Nitrogen at 10 bar has to get from the middle of a spacecraft's front frame to the thrusters at its right-hand end. Measure x from the centreline, y outward from the frame's face and z upward. The line starts at a titanium tee at (12, 22, 396) and ends at another at (794, 53, 530); both ports point along x, for 6.35 mm tube. On the way, a plate at x = 258 has an opening 24 high, centred on z = 396, that reaches 30 out from the frame. A window in the frame spans x = 45 to 211 above z = 423, and a gyro fills x = 455 to 545 above z = 480. The frame's lower edge climbs from z = 301 at x = 400 to 457 at x = 690. Stand-offs that hold a tube 22 off the face can be bonded anywhere on the frame. It must survive launch shaking without leaking; twelve a year.

A straight run between the tees would miss the plate's opening and meet the gyro's lower edge, so the line follows the frame. It runs level at z = 396 to x = 400, under the window and through the opening. Then it climbs to z = 488 at x = 690, and passes more than 30 below the gyro and more than 20 above the frame's edge. All of this lies 22 off the face, where stand-offs can hold it. A short slanting leg then brings it out and up to the second tee, and it enters that along x.

I bend it from one piece of quarter-inch grade 2 titanium tube with a 0.9 wall. That leaves three bends and no joint but the welds at the tees. Every bend has the same 13 mm radius, about twice the diameter, so one tool makes them all. Pressure asks little: 1 × 3.2/0.9 is 3.6 MPa.

The model, in CadQuery:

```python
"""Right feed line. Here the frame's face lies at Y = -250 and outward is -Y; X and Z are as in the brief."""

import cadquery as cq

DECK_Z = 582
HALF_W = 250
TUBE_D, TUBE_WALL, TUBE_BEND = 6.35, 0.9, 13  # 1/4 inch
LINE_Z = 396
CLUSTER_X = 806
CLUSTER_Y = 303
TEE_Z = 530
TEE_ARM = 12
CROSS_Z = 604
FEED_LANE = CROSS_Z - DECK_Z
FEED_KNEES = ((400, LINE_Z), (690, 488))


def line(points):
    """Bent tube through those corners."""
    points = [cq.Vector(*p) for p in points]
    path = cq.Wire.makePolygon(points).fillet(TUBE_BEND)
    return (
        cq.Workplane(cq.Plane(origin=points[0], normal=points[1] - points[0]))
        .circle(TUBE_D / 2)
        .circle(TUBE_D / 2 - TUBE_WALL)
        .sweep(path)
    )


def feed_path(side):
    """From the middle tee along the front frame to the outer tee."""
    lane = HALF_W + FEED_LANE
    corners = [
        (TEE_ARM, -lane, LINE_Z),
        *[(x, -lane, z) for x, z in FEED_KNEES],
        (725, -CLUSTER_Y, TEE_Z),
        (CLUSTER_X - TEE_ARM, -CLUSTER_Y, TEE_Z),
    ]
    return [(side * x, y, z) for x, y, z in corners]


result = line(feed_path(1))
```
